An aircraft's cabin hangs from the rotor hub on two members, front and rear. This is the front one. Axes: x aft, y sideways, z up from the ground under the hub.

- Top: joined to two level 6061 foot plates under the hub, undersides at z 2195.5, centred at x −260, y ±150.
- Bottom: joined to two 6061 floor beams, tops at z 740, between |y| 122 and 162, reaching forward to x −825.
- Doors: each front edge runs from (x −645, z 990) to (−285, 1930). Stay ahead of it, and give the hinge lugs a straight stretch parallel to it from z 1320 to 1690.
- Skin's inside: about y ±383 at (x −715, z 1085), ±397 at (−590, 1410), ±350 at (−450, 1770).
- Braces will tie it to the rear member at sill and roof.
- Load: each foot plate pulls up with about 1 kN at full thrust; 1 kN sideways at the hub.
- Yearly need: 20.

One continuous tube from foot plate to foot plate, down round the floor and up again, needs no joints at its corners. It is 6061, which can be welded to beams and plates and then solution treated and aged to T6 with the whole frame.

The tube is 36 × 1.5 mm. Its 163 mm² carries 1 kN at only 6 MPa; what sizes it is bending, because the pillars stand well outside the hub's feet. With the braces in place I estimate about 100 MPa against 240 MPa yield, to be confirmed by a load test.

The pillars lean 21°, like the doors' edges, and stay straight for nearly 700 mm, so both hinge lugs sit on one axis. They stand at y = ±325, which leaves room to the skin. The bottom run lies at z 758, so the tube rests on the floor beams. The last stretch at each top end is upright and meets its plate squarely.

All eight bends have a radius of 100 mm, so one bending die makes the piece. They stretch the tube's outside by 18/100 = 18%, and T6 breaks at about 10%, so the tube is bought annealed (temper O) and bent over a mandrel before it is welded.

CAD program (build123d, mm):

```python
"""Front hoop."""

import math
from build123d import *

FIRST_ARM = 30
HEAD_Z = 2260
HUB_T = 2.5
CLAMP_AT = (142, 300)
CLAMP_HIGH = 52
WEB_T = 2
HUB_FACE = CLAMP_HIGH + WEB_T + HUB_T
BELLY_Z = 690
LONGERON = (40, 50, 2.5)
DECK_Z = BELLY_Z + LONGERON[1]
HOOP_D = 36
HOOP_WALL = 1.5
HOOP_BEND = 100
FOOT_T = 8
HOOP_Z, FOOT_Z = DECK_Z + HOOP_D / 2, HEAD_Z - HUB_FACE - FOOT_T
FOOT_X, FOOT_Y = (CLAMP_AT[1] * f(math.radians(FIRST_ARM)) for f in (math.cos, math.sin))
LEAN = 21
PILLAR_Y = 325
PILLAR_AT = (-590, 1410)
PILLAR_LOW, PILLAR_HIGH = ((PILLAR_AT[0] + (z - PILLAR_AT[1]) * math.tan(math.radians(LEAN)), PILLAR_Y, z) for z in (1085, 1770))
FRONT_HOOP = ((-790, 245, HOOP_Z), PILLAR_LOW, PILLAR_HIGH, (-FOOT_X, FOOT_Y, 2070), (-FOOT_X, FOOT_Y, FOOT_Z))


def cos(angle):
    return math.cos(math.radians(angle))


def sin(angle):
    return math.sin(math.radians(angle))


def bent(corners, closed=False):
    """Lines and arcs through corners, each a point with its bend radius."""
    points, edges, turns = [Vector(*p) for p, _ in corners], [], []
    for k, (p, (_, radius)) in enumerate(zip(points, corners)):
        if not radius:
            turns.append((p, p, p))
            continue
        a, b = (points[k - 1] - p).normalized(), (points[(k + 1) % len(points)] - p).normalized()
        half = a.get_angle(b) / 2
        leg = radius * cos(half) / sin(half)
        turns.append((p + a * leg, p + (a + b).normalized() * (radius / sin(half) - radius), p + b * leg))
    for k, (start, middle, end) in enumerate(turns):
        if corners[k][1]:
            edges.append(Edge.make_three_point_arc(start, middle, end))
        if closed or k + 1 < len(turns):
            edges.append(Edge.make_line(end, turns[(k + 1) % len(turns)][0]))
    return edges


def hoop_path(half):
    points = [(x, -y, z) for x, y, z in half[::-1]] + list(half)
    return bent([(point, HOOP_BEND * (0 < k < len(points) - 1)) for k, point in enumerate(points)])


path = hoop_path(FRONT_HOOP)
d = HOOP_D
wall = HOOP_WALL

with BuildPart() as p:
    with BuildSketch(Plane(path[0] @ 0, z_dir=path[0] % 0)):
        Circle(d / 2)
        Circle(d / 2 - wall, mode=Mode.SUBTRACT)
    sweep(path=Wire(path))

result = p.part
```
